Four people carry a rack server by four fold-out handles, one each. Design the handle itself, for 300 N straight up, spread over four fingers. We need 16,000 a year.

Measure from the middle of the hinge axis, which is level and parallel to the server's side:
- The hinge is a barrel 77 mm long with a groove 5.5 mm high and 5.2 mm deep, open at the back, so the handle is laid in before the barrel is fixed. Its front is 5.4 mm outward of the axis.
- Two stops lie 2.6 mm above the axis, rising to 2.7 mm at their tips, 30 to 50 mm to each side, and reach 7 mm outward. They must hold the handle level when it is out.
- Folded down, it lies in a recess: floor 2.6 mm inward of the axis, 54 mm to each side, 37 mm downward.
- The rack post passes 7.2 mm outward of the axis.

A bail of round wire suits the groove and folds flat, so I bend the handle from 5 mm stainless 304.

It is 91 mm wide between wire centres, which leaves 86 mm for four fingers. The grip lies 33 mm from the axis. Folded, its edge stops 1.5 mm short of the recess's end; swung out, it leaves 25 mm between barrel and grip.

The legs strike the stops, and 300 N bends each with 150 N × (33 − 7) mm = 3,900 N·mm. In 5 mm wire that is 318 MPa. Cold-drawn 304 bears it; annealed wire would yield. Wire of 4 mm would see 620 MPa.

The ends turn inward and stop 22 mm from the middle, so each has about 15 mm of straight wire in the barrel. Since the groove is open at the back, the legs need not be sprung apart. All four bends have a radius of 8 mm, 1.6 times the wire.

CAD program (OpenSCAD, mm):

```openscad
// Handle.

$fn = 96;

HANDLE_D = 5;
HANDLE_W = 91;
HANDLE_DROP = 33;
HANDLE_R = 8;
HANDLE_END = 22;

half = HANDLE_W / 2;
inner = half - HANDLE_R;
eps = 0.01;  // overlap of the straight runs into the bends

// Quarter bend about the origin, from +x to +y
module bend() {
    rotate_extrude(angle = 90)
        translate([HANDLE_R, 0])
            circle(d = HANDLE_D);
}

// Straight run along +x
module run_x(length) {
    rotate([0, 90, 0])
        cylinder(d = HANDLE_D, h = length);
}

// Straight run along +y
module run_y(length) {
    rotate([-90, 0, 0])
        cylinder(d = HANDLE_D, h = length);
}

// One end, its side and both bends
module side() {
    translate([HANDLE_END, 0, 0])
        run_x(inner - HANDLE_END + eps);
    translate([inner, -HANDLE_R, 0])
        bend();
    translate([half, HANDLE_R - HANDLE_DROP - eps, 0])
        run_y(HANDLE_DROP - 2 * HANDLE_R + 2 * eps);
    translate([inner, HANDLE_R - HANDLE_DROP, 0])
        mirror([0, 1, 0])
            bend();
}

module handle() {
    // Drawn flat in xy, then stood up in the YZ plane
    rotate([90, 0, 90])
        union() {
            side();
            mirror([1, 0, 0])
                side();
            translate([-inner - eps, -HANDLE_DROP, 0])
                run_x(2 * inner + 2 * eps);
        }
}

handle();
```
